- Closes the drive end of a small servo motor, carries its front bearing and bolts it to the machine. Datum: mounting face, z into the motor, y up.
- Machine: pad 53 mm square, recess Ø40 H7 × 3, four M4 on Ø63 at 45°.
- Bearing 12 × 28 × 8 at z = 6 to 14, free to slide. A split wave washer, Ø28.6, works in 1.5 mm in front of it and must stay captive.
- Shaft Ø11.95 passes through; an optional seal is 12 × 21 × 5.
- Housing: face at z = 5.5, bore Ø46.5 × 3.8, sealed by an O-ring 44 × 1.
- Four M2.5 screws on Ø52 at 59° + 90°k; heads Ø4.5 × 2.5 stay below the mounting face. A Ø3 pin at (22, 14.5) projects 3.2.
- Windings start at z = 14.5 inside Ø33, and at 12.6 outside.
- Bearing load 318 N radially. 10,000 a year.

At 10,000 a year a die casting in A380 wastes far less metal than milling from a block. The working faces are then turned, among them mounting face, spigot, register, O-ring groove, seal seat and bearing bore.

The bearing sits in a hub with a wall of about 2 mm. The washer's groove and the lead-in leave 6.5 mm of bore under the bearing; 318 N on 28 × 6.5 mm is only 1.7 MPa, so casting sets the wall, not load. Four ribs tie the hub to the register. A Ø28.8 groove, 2.5 wide, lets the washer spring out behind a lip.

The seal seat is Ø21 × 5, with a 2 mm web behind it and a Ø13.5 exit. Four curved pockets, 2 deep, thin the metal ahead of the bearing from 7 to 5 mm, which helps it to cast soundly. Notches 3.3 deep sink the 2.5 mm screw heads by 0.8. The pin's hole is blind, so the mounting face stays whole there.

The part in CadQuery (millimetres):

```python
"""Front shield."""

import math
import cadquery as cq

flange, flange_t, flange_r = 53, 5.5, 4
spigot_d, spigot_h = 40, 2.5
undercut_w, undercut_h = 1.5, 0.3
mount_circle, mount_d = 63, 4.5
pocket_circle, pocket_w, pocket_span, pocket_h, pocket_draft = 30, 5.2, 50, 2, 10
seal_seat_d, seal_seat_at, exit_d = 21, 2.5, 13.5  # seat for the optional shaft seal 12 x 21
tie_circle, tie_angle = 52, 59
notch_w, notch_h, notch_r = 6.4, 3.3, 1.5
edge, lead_in = 0.3, 0.5
wall_draft = 1
core_draft = 3
cast_stock = 0.4
cast_r = 0.8
root_r = 0.5
register_d = 46.5
register_h = 3.7
register_wall = 2.15
register_play = 0.03
groove_d = 45
groove_w = 1.5
groove_land = 1.4
tie_clear = 2.9
dowel_place = (22, 14.5)
dowel_hole_d = 3.2
dowel_drilled = 4.2
front_bearing, front_bearing_at = (12, 28, 8), 6
slip_fit = 0.01
front_bore_d = front_bearing[1] + slip_fit
hub_d, hub_end_at, well_at = 32, front_bearing_at + front_bearing[2], 2.5
rib_t, rib_h = 1.8, 4
wave_room = 1.5
wave_at, wave_groove_d, wave_groove_w = front_bearing_at - wave_room, 28.8, 2.5


def polar(radius, angle):
    return radius * math.cos(math.radians(angle)), radius * math.sin(math.radians(angle))


def lean(height, angle):
    """How far a face with that draft leans over that height."""
    return height * math.tan(math.radians(angle))


def turned(points, angle=360, origin=(0, 0, 0)):
    """A round shape from its half section (radius, z)."""
    return cq.Workplane("XZ", origin=origin).polyline(points).close().revolve(angle, (0, 0, 0), (0, 1, 0))


tie_places = [polar(tie_circle / 2, tie_angle + 90 * k) for k in range(4)]
mount_places = [polar(mount_circle / 2, 45 + 90 * k) for k in range(4)]


def spigot_pocket():
    """A curved pocket with round ends, from the angle 0 to its span."""
    floor = pocket_h - spigot_h
    middle, half = pocket_circle / 2, pocket_w / 2
    half_floor = half - lean(pocket_h, pocket_draft)
    channel = turned([(middle - half, -spigot_h), (middle + half, -spigot_h),
                      (middle + half_floor, floor), (middle - half_floor, floor)], pocket_span)
    end = turned([(0, -spigot_h), (half, -spigot_h), (half_floor, floor), (0, floor)], 180)
    first = end.rotate((0, 0, 0), (0, 0, 1), 180).translate((middle, 0, 0))
    last = end.translate((middle, 0, 0)).rotate((0, 0, 0), (0, 0, 1), pocket_span)
    return channel.union(first).union(last).faces(">Z").edges().fillet(cast_r)


def tie_notch():
    """A notch for the head of the first tie screw, open to the side of the flange."""
    x, y = tie_places[0]
    start = -1
    height = notch_h - start
    half = notch_w / 2 - lean(start, core_draft)
    mouth = flange / 2 - lean(flange_t + cast_stock - notch_h, 2 * wall_draft)
    throat = mouth - 1 - lean(lean(height, core_draft), 22.5)
    profile = (
        cq.Sketch()
        .polygon([(x + half + 2, throat + 2), (x - half - 2, throat + 2), (x - half, throat), (x - half, y - half),
                  (x + half, y - half), (x + half, throat), (x + half + 2, throat + 2)])
        .vertices(">>Y[1]").fillet(notch_r - lean(height, core_draft))
        .reset()
        .vertices("<Y").fillet(half - edge)
        .reset()
    )
    return cq.Workplane("XY", origin=(0, 0, start)).placeSketch(profile).extrude(height, taper=core_draft)


def hub_hollow():
    """The hollow between the bearing hub and the register, with its four ribs left out."""
    rim_top = flange_t + register_h
    profile = (
        cq.Sketch()
        .polygon([(hub_d / 2, hub_end_at), (hub_d / 2 + lean(hub_end_at - well_at, core_draft), well_at),
                  (well - lean(rim_top - well_at, 2 * core_draft), well_at), (well, rim_top),
                  (well, hub_end_at), (hub_d / 2, hub_end_at)])
        .vertices("<Y").fillet(cast_r)
        .reset()
    )
    hollow = cq.Workplane("XZ").placeSketch(profile).revolve(360, (0, 0, 0), (0, 1, 0))
    crest = well_at + rib_h
    root = rib_t / 2 + lean(rib_h, core_draft)
    ribs = (
        cq.Workplane("YZ")
        .polyline([(-root, well_at), (root, well_at), (rib_t / 2, crest), (-rib_t / 2, crest)])
        .close()
        .extrude(well + 1, both=True)
    )
    for angle in (45, 135):
        hollow = hollow.cut(ribs.rotate((0, 0, 0), (0, 0, 1), angle))
    # The edges along which the flanks of the ribs meet the walls and floor
    return (
        hollow.faces("%PLANE and (not |Z)")
        .edges()
        .filter(lambda e: abs(e.Center().z - crest) > 0.01)
        .fillet(root_r)
    )


spigot, bore, seat = spigot_d / 2, front_bore_d / 2, seal_seat_d / 2
rim, rim_top = (register_d - register_play) / 2, flange_t + register_h
well = register_d / 2 - register_wall
groove_at = flange_t + groove_land

# Flange, which narrows from its back to the mounting face
shrink = lean(cast_stock, 2 * wall_draft)
flange_profile = cq.Sketch().rect(flange - 2 * shrink, flange - 2 * shrink).vertices().fillet(flange_r - shrink).reset()
shield = (
    cq.Workplane(cq.Plane(origin=(0, 0, flange_t), xDir=(1, 0, 0), normal=(0, 0, -1)))
    .placeSketch(flange_profile)
    .extrude(flange_t, taper=2 * wall_draft)
)

# Spigot, register with its O-ring groove, and bearing hub
shield = shield.union(turned([
    (0, -spigot_h), (spigot - lead_in, -spigot_h), (spigot, lead_in - spigot_h), (spigot, flange_t),
    (rim, flange_t), (rim, groove_at), (groove_d / 2, groove_at), (groove_d / 2, groove_at + groove_w),
    (rim, groove_at + groove_w), (rim, rim_top - edge), (rim - edge, rim_top),
    (well - 1, rim_top), (well - 1, hub_end_at), (0, hub_end_at),
]))
shield = shield.cut(hub_hollow())

# Notches for the heads of the tie screws, and four curved pockets in the spigot
notch, pocket = tie_notch(), spigot_pocket()
for k in range(4):
    shield = shield.cut(notch.rotate((0, 0, 0), (0, 0, 1), 90 * k))
    shield = shield.cut(pocket.rotate((0, 0, 0), (0, 0, 1), 90 * k - pocket_span / 2))

# Turned: seal seat, bearing bore and the groove that keeps the wave washer
shield = shield.cut(turned([
    (0, -spigot_h), (seat + edge, -spigot_h), (seat, edge - spigot_h), (seat, seal_seat_at),
    (exit_d / 2, seal_seat_at), (exit_d / 2, wave_at), (wave_groove_d / 2, wave_at),
    (wave_groove_d / 2, wave_at + wave_groove_w), (bore, wave_at + wave_groove_w),
    (bore, hub_end_at - lead_in), (bore + lead_in, hub_end_at), (0, hub_end_at),
]))
shield = shield.cut(cq.Workplane("XY").circle(spigot + undercut_w).circle(spigot).extrude(undercut_h))

shield = shield.cut(cq.Workplane("XY").pushPoints(mount_places).circle(mount_d / 2).extrude(flange_t))
shield = shield.cut(cq.Workplane("XY").pushPoints(tie_places).circle(tie_clear / 2).extrude(flange_t))

# A drilled hole for the dowel, with its 140 degree point
shield = shield.cut(turned(
    [(0, 0), (dowel_hole_d / 2, 0), (dowel_hole_d / 2, lean(dowel_hole_d / 2, 20) - dowel_drilled), (0, -dowel_drilled)],
    origin=(*dowel_place, flange_t),
))

result = shield
```
